The removable cover of a desktop display closes its top and both sides. Sizes run from the middle of the case's front lower edge: x across, v up the face, w back.

- The base's side walls stand inside it. Their outer faces are at x = ±207.2 at v = 0, lean in 3 degrees and end at v = 24.
- Each wall has three M3 threads at v = 12, w = 45, 185 and 325. No screw head may stand out.
- At the front a steel frame backs it, with its top at v = 274.2 and its sides at x = ±206.7 at v = 0, leaning alike. The window's top edge is at v = 272.5 and must never be touched.
- Clear the monitor (top at v = 260), the logic board (w = 294 at v = 197) and the base's rear wall (w = 334 at v = 53). A separate vented panel closes the rear.
- A hand leans on the top with 100 N.
- It lifts off upwards. Outside width at most 470 mm. 3,000 a year.

Top and sides are one aluminium 5052-H32 sheet, laser cut, folded twice on a 3 mm inside radius and painted. That needs no mould and leaves no seam along the top edges.

The sides lean in 3 degrees to follow the base's walls, so the cover loosens as soon as it lifts. The sheet is 2.28 mm thick, which leaves 0.4 mm below a flush M3 head 1.86 mm deep. Six 90 degree countersinks, 6.7 mm across, take the screws.

The top is at v = 277, so its underside is 0.5 mm above the steel frame and 2.2 mm above the window: a hand on the front edge lands on steel. With 100 N in the middle, a plate of 390 x 311 mm held at its edges sags about 1.8 mm, and the monitor is 14.7 mm below.

The sides are 345 mm deep at the bottom and 311 mm at the top, which clears the rear wall and the board.

The part in CadQuery (millimetres):

```python
"""Cover."""

from math import cos, radians, sin, tan
import cadquery as cq

case_w = 419
face_h = 277
cover_top_d = 311
cover_low_d = 345
lean = 3
cover_t = 2.28
cover_r = 3
cover_screw_ws, cover_screw_v = (45, 185, 325), 12  # painted flush screws


def half(v, inside=0):
    """Half the case's width at v, that far inside the cover's skin."""
    return case_w / 2 - abs(v) * tan(radians(lean)) - inside / cos(radians(lean))


c, s = cos(radians(lean)), sin(radians(lean))
top, low = (half(face_h), face_h), (half(0), 0)
inner_top = (half(face_h - cover_t, cover_t), face_h - cover_t)
inner_low = (half(0) - cover_t * c, -cover_t * s)

# right half of the bent sheet, as deep as the top
cover = (
    cq.Workplane("XY")
    .polyline([(0, face_h), top, low, inner_low, inner_top, (0, face_h - cover_t)])
    .close()
    .extrude(-cover_top_d)
)
cover = cover.edges(cq.selectors.NearestToPointSelector((*inner_top, -cover_top_d / 2))).fillet(cover_r)
cover = cover.edges(cq.selectors.NearestToPointSelector((*top, -cover_top_d / 2))).fillet(cover_r + cover_t)

# the side's skin: x runs back from the front, y up the side
side = cq.Plane(origin=(half(0), 0, 0), xDir=(0, 0, -1), normal=(c, s, 0))
side_h = face_h / c
flat_h = side_h - (cover_r + cover_t) * tan(radians((90 - lean) / 2))  # up to the bend
flat_d = cover_low_d - (cover_low_d - cover_top_d) * flat_h / side_h

# the side's slanted rear, behind the top
rear = (
    cq.Workplane(side)
    .polyline([(cover_top_d, 0), (cover_low_d, 0), (flat_d, flat_h), (cover_top_d, flat_h)])
    .close()
    .extrude(-cover_t)
)
cover = cover.union(rear)

cover = (
    cover.copyWorkplane(cq.Workplane(side))
    .pushPoints([(w, cover_screw_v / c) for w in cover_screw_ws])
    .cskHole(2 * 1.75, 2 * 3.36, 90, depth=3)
)

result = cover.mirror("YZ", union=True)
```
